Four posts carry a camera head under the plastic nose of a hire drone. With 100 drones a year, that makes 400 posts. Datum: the nose's underside.

- Above: a socket of 7.2 mm bore, 12 mm deep, with an M4 threaded insert, 8 mm long, at its end.
- Below: the payload's plate, 48 mm under the datum, held to each post by an M4 screw that enters 10 mm at most.
- Load on each post: 35 N down, and 17.5 N sideways at the lower end.
- A hirer will knock the payload against things. The depot must be able to change a post from below.
- Rain and mud.

The sideways load settles the shape. If the stud's neck alone held the post, 17.5 N × 60 mm = 1.05 N m would act on a 3 mm section: about 400 MPa, more than 6061 bears. So the body itself, 7 mm thick, runs 12 mm into the socket and leans on its wall. At the socket's mouth the body then sees 17.5 N × 48 mm = 0.84 N m, or 25 MPa.

The post is 60 mm long without its stud. The stud has an M4 thread up to 8 mm, with a 1.5 mm relief at the shoulder so that the shoulder seats fully. The lower end is tapped M4, 12 mm deep, which gives the payload's screw 2 mm to spare.

It is turned from 7 mm bright bar, whose drawn surface stays as the body's diameter. Only the stud and the tapped end need cutting. With no flats, the post is changed with soft-jawed pliers. Anodising keeps off corrosion.

The model, in CadQuery:

```python
"""Payload post, its stud up. z = 0 is the shoulder, 12 mm above the nose's underside."""

import cadquery as cq

PITCH = {3: 0.5, 4: 0.7, 5: 0.8, 6: 1.0}  # ISO metric coarse
LEAD_IN = 0.5

PAYLOAD_D = 7
PAYLOAD_L = 60
PAYLOAD_THREAD = 12
INSERT_L = 8


def tapped(body, at, size, depth):
    """Cuts a tapped hole upwards from a point, with its tap drill running on below the thread."""
    lead = PITCH[size]
    start = cq.Workplane("XY", origin=at)
    drill = start.circle((size - lead) / 2).extrude(depth + 3 * lead)
    thread = start.circle(size / 2).extrude(depth)
    return body.cut(drill).cut(thread)


PAYLOAD_OUTSIDE = [(3, INSERT_L), (4, INSERT_L - LEAD_IN), (4, 1.5), (3, 1.5), (3, 0), (PAYLOAD_D, 0), (PAYLOAD_D, -PAYLOAD_L)]

post = (
    cq.Workplane("XZ")
    .polyline([(d / 2, h) for d, h in [(0, INSERT_L), *PAYLOAD_OUTSIDE, (0, -PAYLOAD_L)]])
    .close()
    .revolve(360, (0, 0, 0), (0, 1, 0))
)
post = tapped(post, (0, 0, -PAYLOAD_L), 4, PAYLOAD_THREAD)

result = post
```
